A small gearbox drives the wheels in each boot of a toy robot. You are designing one half of its housing, the lid; 200,000 a year.

Origin on the wheel axle's axis, at the joint with the other half; x along the motor, z into the lid, in mm.

- Axle: a 6 mm acetal journal leaves through the lid. Its 9 mm flange ends at z 7.45.
- Wheels: 30 across, from z 10.6 outward.
- Worm wheel: on a 2 mm pin at (−11.2, −1) that reaches z 9. The lid limits the wheel at z 1.4.
- Motor: front face at x −19.7, shaft at y 7.5 pointing to the axle; body 25 long, 20 wide, 15 thick in z, with a 6 mm nose and a 10 mm tail boss.
- Other half: screw heads on its side, 2.3 mm tapping screws at (1, 12.1) and (−31, −6.5). Around each, a 4.8 mm socket, 1.2 mm deep, takes the end of the lid's boss. The inner face of its long wall lies at y −8.7.
- Boot: 5.15 mm sockets from z 9.2, at (−24, 7.5) and (−41, −4).

Gear forces reach 15 N when the child pushes the robot.

Gear centres are what this housing is for, so both halves part through the motor's shaft line, and each holds half of the motor's seats. ABS is stiff enough for 15 N and moulds accurately with a 1.5 mm wall.

The outer face lies at z 9.1. That leaves 1.5 mm to the wheels and just clears the 15 mm thick motor inside. Beside the wheel only the pin's boss stands out further, to z 10.3, still 0.3 mm short of it.

A post from the wall ends at z 1.4, keeps the worm wheel in place and holds its pin over most of the lid's depth. The axle's journal turns directly in a 6.2 mm hole, greased, with its flange 0.15 mm inside the wall.

A cross rib with a half-round seat grips the motor's nose, two short ribs bear on its side, and a notch in the end wall takes the tail. This keeps the worm at its distance from the wheel.

Two screw bosses take the threads and enter the other half's sockets by 1.2 mm. Fully round, the end of the one at (−31, −6.5) would reach y −8.82 and run about 0.1 mm into the other half's wall, so it has a flat at y −8.6, from the joint to its tip. Two 5 mm pegs, 3 mm long, plug into the boot, so the gearbox needs no screws there.

The model, in build123d:

```python
"""Foot gearbox lid."""

import math
from build123d import *

CASE_WALL = 1.5
DRAFT = 1.0
PIN_DRAFT = 0.8
REACH = 50  # ribs and bosses run this far, until they meet the wall
TOP = Plane.XY
SCREW, SMALL_SCREW = 2.6, 2.3  # pan-head tapping screws
SPIGOT, SCREW_FLOOR = 1.2, 1.6  # a boss enters the socket of its mate, whose floor carries the screw's head
LEAD_IN = 0.4  # chamfer of spigots, shaft ends and the holes that take them
CASE_CORNER = CASE_WALL / 2
MODULE = 0.5
WORM_D = 5
WORM_WHEEL = 24
PINION, WHEEL, CLUTCH_GEAR = 10, 35, 38  # shoulder 24 x 3.5 x 3.8 = 319
FOOT_PINION, AXLE_GEAR = 15, 30  # foot 24 x 2 = 48
GEAR_PIN = 2
SLEEVE_FLANGE = 15.3
CASE_HALF, COLLAR_FOOT = 9.1, 3.35
WORM_CENTRES = (WORM_D + WORM_WHEEL * MODULE) / 2
SHOULDER_BOX_WIDTH = 15
SHOULDER_PEGS = (-20, -40)
FOOT_PEGS = [(-24, 7.5), (-41, -4)]
MOUNT_PEG = 5
SPIGOT_FLAT = -8.6  # y of the flat on the spigot beside the other half's long wall, whose inner face lies at -8.7


def flat(plane, side, level=0.0):
    """The parting plane, moved by level toward that side and facing it."""
    return Plane(plane.origin + plane.z_dir * side * level, plane.x_dir, plane.z_dir * side)


def spot(plane, u, v, h=0.0):
    return plane.from_local_coords((u, v, h))


def keep(shape, plane, side, level=0.0):
    kept = shape.split(flat(plane, side, level), Keep.TOP)
    return Compound([s for piece in (kept if isinstance(kept, list) else [kept]) if piece for s in piece.solids()])


def join(*shapes):
    return Compound(shapes[0].fuse(*shapes[1:]).solids()) if len(shapes) > 1 else shapes[0]


def less(shape, *tools):
    return Compound(shape.cut(*tools).solids())


def both(shape, tool):
    return Compound([s for found in shape.intersect(tool) for s in found.solids()])


def creases(shape):
    """Its edges, each with the angle of the material there: under 180 degrees at an outside corner, over 180 at an inside one."""
    met, angles = {}, {}
    for face in shape.faces():
        for edge in face.edges():
            if edge in met:
                first, second = met[edge].normal_at(edge @ 0.5), face.normal_at(edge @ 0.5)
                angles[edge] = 180 + math.copysign(first.get_angle(second), first.cross(second).dot(edge % 0.5))
            met[edge] = face
    return angles


def inside_corners(shape, longer=24):
    return ShapeList(edge for edge, angle in creases(shape).items() if angle > 235 and edge.length > longer)


def grown(points, by):
    """A polygon (u, v, corner radius) with its sides moved outward."""
    turn = math.copysign(1, sum(a[0] * b[1] - a[1] * b[0] for a, b in zip(points, [*points[1:], points[0]])))
    out = []
    for a, p, b in zip([points[-1], *points], points, [*points[1:], points[0]]):
        e, f = Vector(p[0] - a[0], p[1] - a[1]).normalized(), Vector(b[0] - p[0], b[1] - p[1]).normalized()
        move = Vector(e.Y + f.Y, -e.X - f.X) * (turn * by / (1 + e.dot(f)))
        radius = max(p[2] + by * math.copysign(1, turn * e.cross(f).Z), 0.3) if len(p) > 2 and p[2] else 0
        out.append((p[0] + move.X, p[1] + move.Y, radius))
    return out


def contour(points, place):
    """The wire of a polygon (u, v, corner radius); place turns u and v into a point."""
    corners = []
    for a, p, b in zip([points[-1], *points], points, [*points[1:], points[0]]):
        c = Vector(p[0], p[1])
        if len(p) < 3 or not p[2]:
            corners.append([c])
            continue
        e, f = Vector(a[0], a[1]) - c, Vector(b[0], b[1]) - c
        half = math.radians(e.get_angle(f)) / 2
        cut = min(p[2] / math.tan(half), 0.48 * e.length, 0.48 * f.length)
        radius = cut * math.tan(half)
        e, f = e.normalized(), f.normalized()
        corners.append([c + e * cut, c + (e + f).normalized() * (radius / math.sin(half) - radius), c + f * cut])
    corners = [[place(p.X, p.Y) for p in corner] for corner in corners]
    edges = []
    for corner, following in zip(corners, [*corners[1:], corners[0]]):
        edges += [Edge.make_three_point_arc(*corner)] if len(corner) > 1 else []
        edges.append(Edge.make_line(corner[-1], following[0]))
    return Wire(edges)


def prism(points, plane, h0, h1, draft=DRAFT):
    """A polygon at height h0, extruded to h1; it narrows by the draft on the way (widens, if that is negative)."""
    low = contour(points, lambda u, v: spot(plane, u, v, h0))
    if not draft:
        return Solid.extrude(Face(low), plane.z_dir * (h1 - h0))
    high = contour(grown(points, -abs(h1 - h0) * math.tan(math.radians(draft))), lambda u, v: spot(plane, u, v, h1))
    return Solid.make_loft([low, high], ruled=True)


def peg(plane, at, h0, h1, d, draft=DRAFT):
    """A round pin of diameter d at height h0, which narrows by the draft toward h1."""
    base = Plane(spot(plane, *at, h0), plane.x_dir.rotate(Axis((0, 0, 0), plane.z_dir), 37), plane.z_dir * math.copysign(1, h1 - h0))
    if not draft:
        return Solid.make_cylinder(d / 2, abs(h1 - h0), base)
    return Solid.make_cone(d / 2, d / 2 - abs(h1 - h0) * math.tan(math.radians(draft)), abs(h1 - h0), base)


def turned(profile, origin=(0, 0, 0), axis=(0, 0, 1), start=(1, 0, 0), angle=360):
    """A profile (radius, height, corner radius) revolved about an axis; it begins toward start."""
    origin, axis, start = Vector(origin), Vector(axis).normalized(), Vector(start).normalized()
    return Solid.revolve(Face(contour(profile, lambda r, h: origin + start * r + axis * h)), angle, Axis(origin, axis))


def box_line(u0, v0, u1, v1, r=0):
    return [(u0, v0, r), (u1, v0, r), (u1, v1, r), (u0, v1, r)]


def polar(r, angle):
    return r * math.cos(math.radians(angle)), r * math.sin(math.radians(angle))


def rod(a, b, d, start=None):
    a, b = Vector(a), Vector(b)
    return Solid.make_cylinder(d / 2, (b - a).length, Plane(a, start, b - a) if start else Plane(a, z_dir=b - a))


def rib(outline, plane, side, tip=0.0):
    """A rib with this outline at its tip, which thickens toward the wall."""
    return prism(outline, plane, side * tip, side * REACH, -PIN_DRAFT)


def boss(plane, at, side, tip, d, bore, depth=REACH):
    """A tube from the wall to its tip, cored down to the wall or as deep as a pin can be."""
    return less(peg(plane, at, side * tip, side * REACH, d, -PIN_DRAFT), peg(plane, at, side * (tip - 0.1), side * (tip + depth), bore, PIN_DRAFT))


def screw_boss(plane, at, side, tip, d=SMALL_SCREW):
    return boss(plane, at, side, tip, 2 * d, 0.8 * d, 6.5 * d)


def lead_in(plane, at, mouth, way, d):
    """The chamfer of a hole that runs from its mouth that way along the normal."""
    return peg(plane, at, mouth, mouth + way * (LEAD_IN + 0.2), d + 2 * LEAD_IN, 45)


def spigot_chamfer(plane, at, tip, d):
    return turned([(d / 2 - LEAD_IN - 0.1, tip - 0.1), (d / 2 + 0.3, tip - 0.1), (d / 2 + 0.3, tip + LEAD_IN + 0.3)], spot(plane, *at), plane.z_dir, plane.x_dir + plane.y_dir)


def pillars(screws, plane, side, d=SCREW):
    """Bosses that join two halves: side 1 takes the thread, side -1 has a socket for it and carries the screw's head."""
    if side > 0:
        return [less(screw_boss(plane, at, 1, level - SPIGOT, d), spigot_chamfer(plane, at, level - SPIGOT, 2 * d)) for at, level in screws]
    return [less(peg(plane, at, level, -REACH, 2 * d + 2.4, -PIN_DRAFT), peg(plane, at, level - SPIGOT, level + 1, 2 * d + 0.2, 0)) for at, level in screws]


def wells(screws, plane, side, d=SCREW, play=0.2):
    """Counterbores for the screws' heads."""
    profile = lambda level: [(0, level - SPIGOT + 0.2), ((d + play) / 2, level - SPIGOT + 0.2), ((d + play) / 2, level - SPIGOT - SCREW_FLOOR), (d + 0.05, level - SPIGOT - SCREW_FLOOR),
                             (d + 0.05 + (REACH + level) * math.tan(math.radians(PIN_DRAFT)), -REACH), (0, -REACH)]
    return [turned(profile(level), spot(plane, *at), plane.z_dir, plane.x_dir + plane.y_dir) for at, level in screws] if side < 0 else []


def hollow(skin, room, plane, side, inside):
    """A half shell: the skin less its room, in which the ribs and bosses are left standing."""
    stubs = [stub for feature in inside if (stub := keep(feature, plane, -side)).solids()]
    return join(less(skin, less(room, *inside)), *stubs)


def centres(a, b):
    return (a + b) * MODULE / 2


SHAFT_START = -CASE_HALF - 1.4
IDLER = (-centres(PINION, CLUTCH_GEAR), 0)
WORM_WHEEL_AT = {"shoulder": (IDLER[0] + polar(centres(PINION, WHEEL), 210.5)[0], polar(centres(PINION, WHEEL), 210.5)[1]), "foot": polar(centres(FOOT_PINION, AXLE_GEAR), 185)}
MOTOR_AT = {kind: (x - WORM_CENTRES, y + WORM_CENTRES) for kind, (x, y) in WORM_WHEEL_AT.items()}
CASE_SCREWS = {"shoulder": [((-5, 13), 0), ((-5, -13), 0), ((-36, -11.3), 0)], "foot": [((1, 12.1), 0), ((-31, -6.5), 0)]}
CASE_PINS = {"shoulder": [(WORM_WHEEL_AT["shoulder"], -7.05, 1.4), (IDLER, -6.45, 4.15)], "foot": [(WORM_WHEEL_AT["foot"], -7.05, 1.4)]}  # place, and the faces between which its gear runs


def case_outline(kind):
    end, w = MOTOR_AT[kind][0] - 25.1 - CASE_WALL, SHOULDER_BOX_WIDTH
    if kind == "foot":
        return [(10.3, -10.2, 8), (10.3, 19.7, 10), (end, 19.7, 2.5), (end, -10.2, 2.5)]
    half = [(12.1, 10, 9), (-2, 17.6, 4), (-8, 17.6, 4), (-13, w, 3), (end, w, 2.5)]
    return half + [(x, -y, r) for x, y, r in half[::-1]]


def spring_turret(inset):
    """It houses the clutch spring."""
    turret = peg(TOP, (0, 0), COLLAR_FOOT, SLEEVE_FLANGE + 1.15 + CASE_WALL - inset, 17 - 2 * inset)
    return turret.fillet(CASE_CORNER + CASE_WALL - inset, turret.faces().sort_by(Axis.Z)[-1].edges())


def case_skin(kind, side, inset=0.0):
    """Its corners are round, but for the one in which the motor's end cap sits."""
    x, y = MOTOR_AT[kind]
    tray = prism(grown(case_outline(kind), -inset), TOP, -0.5 * side * bool(inset), side * (CASE_HALF - inset))
    bodies = [tray.fillet(CASE_CORNER + CASE_WALL - inset, tray.faces().sort_by(Axis.Z, reverse=side < 0)[-1].edges())]
    if inset == CASE_WALL:
        bodies.append(both(tray, prism(box_line(x - 28, y - 7, x - 20, y + 7), TOP, -side, side * CASE_HALF)))
    if kind == "shoulder" and side > 0:
        bodies.append(spring_turret(inset))
    return join(*bodies)


def case_holes(kind, side):
    output = [peg(TOP, (0, 0), side * 7, side * 20, 6.2, 0)] if kind == "foot" or side > 0 else []
    x, y = MOTOR_AT[kind]
    tags = prism(box_line(x - 24.8, y - 7, x - 20, y + 7, 1), TOP, CASE_WALL - CASE_HALF + 0.5, -CASE_HALF - 1, -DRAFT)  # the motor's tags and suppressor stand out through it, and get their leads there
    return wells(CASE_SCREWS[kind], TOP, side, SMALL_SCREW) + output + [tags] * (side < 0)


def case_notches(kind, side):
    x, y = MOTOR_AT[kind]
    return [rod((x - 28, y, 0), (x - 24, y, 0), 10.3, (0, 0, -side))]


kind = "foot"
side = 1

x, y = MOTOR_AT[kind]
inside = pillars(CASE_SCREWS[kind], TOP, side, SMALL_SCREW)
inside.append(less(rib(box_line(x + 0.1, y - 7, x + 1.3, y + 7), TOP, side), rod((x - 1, y, 0), (x + 3, y, 0), 6.1, (0, 0, -side))))
inside += [rib(box_line(x - at, y - 11.3, x - at + 1.2, y - 10.1), TOP, side) for at in (2.5, 22)]
inside += [peg(TOP, at, faces[side > 0], side * 20, 4.2, -PIN_DRAFT) for at, *faces in CASE_PINS[kind]]
with BuildPart() as part:
    add(hollow(case_skin(kind, side), case_skin(kind, side, CASE_WALL), TOP, side, inside))
    if kind == "shoulder" and side > 0:  # this collar keeps the clutch gear in its place
        add(less(peg(TOP, (0, 0), COLLAR_FOOT, CASE_HALF - 1, 16.4, -DRAFT), spring_turret(CASE_WALL)))
        fillet(inside_corners(part.part, 40), CASE_CORNER)  # the roots of collar and turret
    add([peg(TOP, at, side * (CASE_HALF - 0.5), side * (CASE_HALF + 1.2), 4.4) for at, *_ in CASE_PINS[kind]])
    add([peg(TOP, at, 0, side * (CASE_HALF + 0.1), GEAR_PIN, 0) for at, *_ in CASE_PINS[kind]], mode=Mode.SUBTRACT)
    add([lead_in(TOP, at, faces[side > 0], side, GEAR_PIN) for at, *faces in CASE_PINS[kind]], mode=Mode.SUBTRACT)
    if kind == "foot":
        add([less(peg(TOP, at, side * (CASE_HALF - 0.5), side * (CASE_HALF + 3), MOUNT_PEG), peg(TOP, at, side * CASE_HALF, side * 15, 2.4, 0)) for at in FOOT_PEGS])
        (u, v), _ = CASE_SCREWS[kind][1]
        add(prism(box_line(u - 3, v - 3, u + 3, SPIGOT_FLAT), TOP, 0, -SPIGOT - 1, -PIN_DRAFT), mode=Mode.SUBTRACT)  # only beyond the joint
    else:
        add([keep(rod((at, way * (SHOULDER_BOX_WIDTH - 1), 0), (at, way * (SHOULDER_BOX_WIDTH + 3), 0), MOUNT_PEG, (0, 0, -side)), TOP, side) for at in SHOULDER_PEGS for way in (1, -1)])
        if side < 0:
            add(peg(TOP, (0, 0), 0.5 - CASE_HALF, SHAFT_START - 1.5, 9))
            fillet(inside_corners(part.part), CASE_CORNER)
            add(peg(TOP, (0, 0), -7, SHAFT_START - 0.15, 6.2, 0), mode=Mode.SUBTRACT)
    add(case_holes(kind, side) + case_notches(kind, side), mode=Mode.SUBTRACT)

result = part.part
```
